The carriage that carries our dryer's arm is a 6 mm steel pan with two upturned legs at each end. The arm hangs from the pan's centre, and the pan alone is too limp. I'd like a pair of stiffeners, so 300 a year.

Use the arm's swivel axis and the pan's upper face as datum. The legs' inner faces are 269 mm either side of the axis, with an 8 mm inside bend radius at their feet. The stiffeners stand 100 mm to each side of the axis and run from leg to leg.

In the worst case one leg lifts with 1.6 kN, 235 mm to the side of the axis, while the swivel's flange holds the pan from 60 mm out. Beyond 240 mm from the axis, a rail passes 86 mm above the pan.

Taking the leg's load 275 mm out, the moment 60 mm from the axis is 1.6 × 215 = 344 N m. A bare 6 mm pan 250 mm wide would see about 230 MPa there, near the yield of S235.

Each rib is a 6 mm S235 plate on edge, laser-cut and welded in. It is 537 mm long, in a space of 538 mm between the legs. At the full 538 mm it would have no play there, and a pan that is folded a little narrow wouldn't take it. So 0.5 mm stays free at each end, which allows for a pan up to 1 mm narrow, and the welds fill the gaps. It is 42 mm high in the middle and dips to about 32 mm at 139 mm out, where the moment is 218 N m. One leg's load comes in outside its own rib. With the pan's stiffness against twist left out, that rib takes 1.6 × (235 + 100) / 200 = 2.7 kN. Alone it would see about 327 MPa in the middle, beyond yield. Welded along the pan, it has an 80 mm strip of it as a flange, and works at about 158 MPa in the middle, 160 MPa at the dip and 175 MPa at worst, 120 mm out. So the weld must run along the pan, and not only up the legs.

The ends rise to 62 mm to brace the legs against folding, and stay 24 mm below the rail. A 10 mm corner cut clears each bend.

The model, in build123d:

```python
"""Carriage rib. y = 0 is the rib's own middle plane, 100 mm to the side of the swivel axis; z = 0 is the pan's upper face."""

import math
from build123d import *

EDGE_BREAK = 0.3
SMALL_HOLE = 16  # holes up to this size, for screws and pins, are only deburred
BEAM_X = 280
TROLLEY_T = 10
CARRIAGE_T = 6
CARRIAGE_BEND = 8
LEG_X = BEAM_X - TROLLEY_T / 2
RIB_H = 42
END_GAP = 0.5  # free at each leg, for a pan that is folded a little narrow; the welds fill it


def outline(points):
    """A face through corners (x, y) or (x, y, radius)."""
    if sum(a[0] * b[1] - a[1] * b[0] for a, b in zip(points, points[1:] + points[:1])) < 0:
        points = points[::-1]
    corners = []
    for before, here, after in zip(points[-1:] + points[:-1], points, points[1:] + points[:1]):
        corner = Vector(here[:2])
        back, on = (Vector(before[:2]) - corner).normalized(), (Vector(after[:2]) - corner).normalized()
        radius, half = here[2] if len(here) > 2 else 0, math.radians(back.get_angle(on)) / 2
        reach = radius / math.tan(half)
        corners.append((corner + back * reach, corner + (back + on).normalized() * (radius / math.sin(half) - radius), corner + on * reach) if radius else (corner,))
    edges = []
    for this, following in zip(corners, corners[1:] + corners[:1]):
        if len(this) == 3:
            edges.append(Edge.make_three_point_arc(*this))
        if (following[0] - this[-1]).length > 1e-6:
            edges.append(Edge.make_line(this[-1], following[0]))
    return Face(Wire(edges))


def mirrored(points):
    """A half outline, closed by its image in x = 0."""
    return points + [(-p[0], *p[1:]) for p in points[::-1] if p[0]]


def break_edges(sheet, thickness, size):
    """Chamfers the outline and cut-outs of the sheet piece in hand on both faces, but not its small holes. Size 0 leaves it as the laser cuts it."""
    if size:
        normals = {}
        for face in sheet.faces():
            for edge in face.edges():
                normals.setdefault(edge, []).append(face.normal_at(edge @ 0.5))
        square = [edge for edge, ways in normals.items() if abs(ways[0].dot(ways[-1])) < 0.5]
        chamfer([edge for edge in square if (edge.radius > SMALL_HOLE / 2 if edge.is_closed else abs(edge.length - thickness) > 0.05)], size)


edge = EDGE_BREAK

end, relief = LEG_X - CARRIAGE_T - END_GAP, CARRIAGE_BEND + 2
with BuildPart() as part:
    with BuildSketch(Plane.XZ):
        add(outline(mirrored([(end - relief, 0), (end, relief), (end, RIB_H + 20), (end - 30, RIB_H + 20, 20), (end - 130, RIB_H - 12, 80), (60, RIB_H, 100)])))
    extrude(amount=CARRIAGE_T / 2, both=True)
    break_edges(part, CARRIAGE_T, edge)

result = part.part
```
